The fixed housing of a robot-joint reducer holds forty loose pins, 10 mm in diameter and 30.8 mm long, on a 208 mm circle; two discs roll inside them and reach 103 mm from the axis. Measured back from the output face, the outer rings of two main bearings, 225 x 22, lie at 22.5 to 44.5 and 77.1 to 99.1 mm, the rear one on a 1.6 mm shim, and a 230 x 12 shaft seal lies at 8 to 20. The flange seats at 87.5 mm on a base casting with a 240 H7 bore, 20 mm deep, and twelve M12 screws on a 260 mm circle; a 230 x 3.5 O-ring must seal that bore, and the housing must be removable from it. It takes 7,840 Nm in shock and 3,920 Nm of tilting. We need 3,000 a year, from a shop whose lathe swings 280 mm.

The pins, both bearings and the base must share one axis, so one piece carries them all. Turned from billet it would start at about 45 kg, so I cast it in ductile iron, in sand.

The pin ring is 31 mm wide, which leaves the pins 0.2 mm endwise, and its two ends are the bearing shoulders. Its 209 mm bore leaves each groove just under half round and clears the discs by 1.5 mm. The grooves run out at both ends, so a drill and then a grinding wheel can pass through. They are ground in one holding with the bearing seats, as any offset between them becomes play in the mesh.

The flange is 279 mm across when finished, within the lathe's swing, and leaves 3 mm outside the 13 mm screw holes. The raw casting is not: with some 3 mm to machine all round it measures about 285 mm and would hit the bed, so its rim must be milled to 279 mm before it goes on the lathe. Two M10 jacking holes push the case out of its bore. The O-ring groove is 2.8 mm deep, a 20% squeeze, with 4.7 mm of wall beneath it.

The model, in FreeCAD:

```python
"""Case."""

from math import cos, radians, sin
import FreeCAD as App
import Part
from FreeCAD import Vector

PINS = 40
PIN_D = 10
PIN_R = 104
MESH_Z, MESH_W = 45, 30
PIN_RING_Z, PIN_RING_W = MESH_Z - 0.5, MESH_W + 1  # wider than the room of the discs, which so clear the main bearings
PIN_RING_BACK_Z = PIN_RING_Z + PIN_RING_W
MAIN_D = 225
MAIN_HOUSING_D = MAIN_D - 0.01
FLANGE_D = 279  # 280 would touch the bed of the lathe
FLANGE_Z, FLANGE_BACK_Z, FLANGE_FILLET = 67.5, 87.5, 0.4
BOLTS, BOLT_D, BOLT_R = 12, 13, 130  # clearance for M12
JACK_D = 10
JACK_ANGLES = (-15, 165)
CASE_Z, BODY_D, PILOT_D, PILOT_Z = 8, 239, 240, 51  # both pilots h7
CASE_BACK_Z, PIN_RING_D = 101, 209
ORING_Z = 96.5
ORING_GROOVE_D = 234.4
ORING_GROOVE_W = 5
SEAL_D = 230
SEAL_BACK_Z = 20
CHAMFER, LEAD_IN = 0.5, 1.5


def polar(r, angle):
    return r * cos(radians(angle)), r * sin(radians(angle))


BOLT_AT = [polar(BOLT_R, k * 360 / BOLTS) for k in range(BOLTS)]
JACK_AT = [polar(BOLT_R, a) for a in JACK_ANGLES]
PIN_AT = [polar(PIN_R, k * 360 / PINS) for k in range(PINS)]


def turned(*corners):
    """A body of revolution from (diameter, z) corners."""
    points = [Vector(d / 2, 0, z) for d, z in corners]
    profile = Part.Face(Part.makePolygon(points + points[:1]))
    return profile.revolve(Vector(0, 0, 0), Vector(0, 0, 1), 360)


def corner(body, d, z):
    """The round edges of a body at that diameter and depth."""
    return [
        e for e in body.Edges
        if isinstance(e.Curve, Part.Circle)
        and abs(e.Curve.Radius - d / 2) < 1e-3 and abs(e.Curve.Center.z - z) < 1e-3
    ]


c, groove = CHAMFER, ORING_GROOVE_W / 2
case = turned(
    (SEAL_D + 2.5, CASE_Z), (BODY_D - 2 * c, CASE_Z), (BODY_D, CASE_Z + c),
    (BODY_D, PILOT_Z - 1), (PILOT_D, PILOT_Z), (PILOT_D, FLANGE_Z),
    (FLANGE_D - 4 * c, FLANGE_Z), (FLANGE_D, FLANGE_Z + 2 * c),
    (FLANGE_D, FLANGE_BACK_Z - 2 * c), (FLANGE_D - 4 * c, FLANGE_BACK_Z), (PILOT_D, FLANGE_BACK_Z),
    (PILOT_D, ORING_Z - groove), (ORING_GROOVE_D, ORING_Z - groove),
    (ORING_GROOVE_D, ORING_Z + groove), (PILOT_D, ORING_Z + groove),
    (PILOT_D, CASE_BACK_Z - 2 * c), (PILOT_D - 2 * c, CASE_BACK_Z),
    (MAIN_D + 2 * c, CASE_BACK_Z), (MAIN_HOUSING_D, CASE_BACK_Z - c), (MAIN_HOUSING_D, PIN_RING_BACK_Z),
    (PIN_RING_D, PIN_RING_BACK_Z), (PIN_RING_D, PIN_RING_Z), (MAIN_HOUSING_D, PIN_RING_Z),
    (MAIN_HOUSING_D, SEAL_BACK_Z + c), (MAIN_D + 2 * c, SEAL_BACK_Z), (SEAL_D, SEAL_BACK_Z), (SEAL_D, CASE_Z + LEAD_IN))
case = case.makeFillet(FLANGE_FILLET, corner(case, PILOT_D, FLANGE_Z))

pin_hole = Part.makeCylinder(PIN_D / 2, PIN_RING_W - c, Vector(0, 0, PIN_RING_Z)).fuse(
    Part.makeCone(PIN_D / 2, PIN_D / 2 + c, c, Vector(0, 0, PIN_RING_BACK_Z - c))
)
case = case.cut([pin_hole.translated(Vector(x, y, 0)) for x, y in PIN_AT])

flange_w = FLANGE_BACK_Z - FLANGE_Z
bolt_holes = [Part.makeCylinder(BOLT_D / 2, flange_w, Vector(x, y, FLANGE_Z)) for x, y in BOLT_AT]
jack_holes = [Part.makeCylinder(JACK_D / 2, flange_w, Vector(x, y, FLANGE_Z)) for x, y in JACK_AT]
case = case.cut(bolt_holes + jack_holes)
case = case.makeChamfer(CHAMFER, corner(case, JACK_D, FLANGE_Z))

result = case
Part.show(result)
```
